Each wheel of a field robot steers on a vertical spindle, 95 degrees either way. Design that spindle; we need four.

Heights are from the top of the wheel's arm, 206.5 above the ground. The arm has a well 28 across and 20 deep, and M4 threads at (±7, ±19.5) from the axis. Above it follow:
- a ball bearing 25 x 47 x 12 at 10.5 to 22.5, and another at 50.5 to 62.5, with a distance sleeve between their inner rings;
- a belt pulley, bore 25 with an 8 mm keyway, 62.5 to 86.5;
- a locknut M25 x 1.5, 7 high.

Under the lower bearing a V-ring seal sits on 30 mm. The wheel motor's cable, 6 mm thick, must pass up through the middle and twist freely.

Loads: 300 N upwards 25 mm off the axis, 150 N sideways at the ground, and 8 N m of steering torque.

The cable decides the basic form, a hollow shaft. A 12 mm bore takes a plastic bush and still leaves the 6 mm cable free to twist.

At the lower bearing the moment is 300 x 25 + 150 x 223 = 41,000 N mm. A 25 mm shaft with that bore has 1,450 mm³, so 28 MPa. I choose 7075 because it is harder than the common alloys, which suits the thread and the keyseat.

It is turned from bar. A 52 x 5 mm flange takes four countersunk M4 screws, and a 2 mm spigot centres it in the well. The 30 mm shoulder seats the seal and carries the lower bearing. Only that bearing is pressed on. Above it the shaft is 0.02 mm under size, so sleeve, upper bearing and pulley slide on and the locknut clamps the stack. A 22.6 mm relief ends the thread, and the keyseat is milled 4 mm deep.

The model, in build123d:

```python
"""Spindle. Hollow for the drive motor's cable."""

from build123d import *

CLEAR = {3: 3.4, 4: 4.5, 5: 5.5, 6: 6.6, 8: 9}
LEAD_IN = 0.5
SIDES = (1, -1)
B6005 = (25, 47, 12)
JOURNAL_6005 = B6005[0] + 0.006
SLIDING = 0.02
KEY_SPINDLE = (8, 7, 18, 4, 3.3)
PULLEY_W = 16
PULLEY_FLANGE = 1
PULLEY_L = PULLEY_W + 2 * PULLEY_FLANGE
PULLEY_NOSE = (31, 1)
RING = (40, 50, 5)
ARM_WELL = (28, 20)
FLANGE_BOLTS = [(a * 7, b * 19.5) for a in SIDES for b in SIDES]
SPIGOT_L, SPIGOT_D = 2, ARM_WELL[0] - 0.04
FLANGE_D, FLANGE_T, SHOULDER_D, SHOULDER_TOP, SPINDLE_BORE, BEARING_SPAN = 52, 5, 30, 10.5, 12, 40
HOUSING_L = BEARING_SPAN + B6005[2]
NUT_AT = SHOULDER_TOP + HOUSING_L + PULLEY_NOSE[1] + PULLEY_L + RING[2]
SPINDLE_L = NUT_AT + 8.5
SPINDLE_RELIEF = (22.6, NUT_AT - 2, NUT_AT + 1)
STEER_KEY_AT = SHOULDER_TOP + HOUSING_L + 11


def outline(points, plane=Plane.XZ):
    """A closed sketch; on the XZ plane, the half section (r, z) of a turned piece."""
    with BuildSketch(plane) as sketch:
        with BuildLine():
            Polyline(*points, close=True)
        make_face()
    return sketch.sketch


def steps(*lands):
    """The (r, z) line through lands (diameter, from, to), with a lead-in at both ends."""
    line = []
    for k, (d, a, b) in enumerate(lands):
        line += [(d / 2 - LEAD_IN, a), (d / 2, a + LEAD_IN)] if not k else [(d / 2, a)]
        line += [(d / 2, b - LEAD_IN), (d / 2 - LEAD_IN, b)] if k == len(lands) - 1 else [(d / 2, b)]
    return line


def bores(*lands):
    """The (r, z) line through the lands of a bore, with a lead-in at both mouths."""
    line = [(d / 2, z) for d, a, b in lands for z in (a, b)]
    (r0, z0), (r1, z1) = line[0], line[-1]
    return [(r0 + LEAD_IN, z0), (r0, z0 + LEAD_IN), *line[1:-1], (r1, z1 - LEAD_IN), (r1 + LEAD_IN, z1)]


def key_seat(d, z, key):
    """A round-ended keyseat on the +x side of a shaft."""
    wide, high, long, deep, _ = key
    with BuildSketch(Plane.YZ.offset(d / 2 - deep)) as seat:
        with Locations((0, z)):
            SlotOverall(long, wide, rotation=90)
    extrude(seat.sketch, high, mode=Mode.SUBTRACT)


SEAT_TOP = SHOULDER_TOP + B6005[2]  # only the lower bearing is pressed on; all above it slides
SPINDLE_LINE = steps((SPIGOT_D, -SPIGOT_L, 0), (FLANGE_D, 0, FLANGE_T), (SHOULDER_D, FLANGE_T, SHOULDER_TOP), (JOURNAL_6005, SHOULDER_TOP, SEAT_TOP),
                     (B6005[0] - SLIDING, SEAT_TOP + 2 * LEAD_IN, SPINDLE_RELIEF[1]), SPINDLE_RELIEF, (B6005[0] - SLIDING, SPINDLE_RELIEF[2], SPINDLE_L))  # M25 x 1.5
SPINDLE_BORES = bores((SPINDLE_BORE, -SPIGOT_L, SPINDLE_L))

with BuildPart() as spindle:
    revolve(outline(SPINDLE_LINE + SPINDLE_BORES[::-1]), Axis.Z)
    with Locations(Pos(0, 0, FLANGE_T)), Locations(*FLANGE_BOLTS):
        CounterSinkHole(CLEAR[4] / 2, 4.5, FLANGE_T, 90)
    key_seat(B6005[0], STEER_KEY_AT, KEY_SPINDLE)

result = spindle.part
```
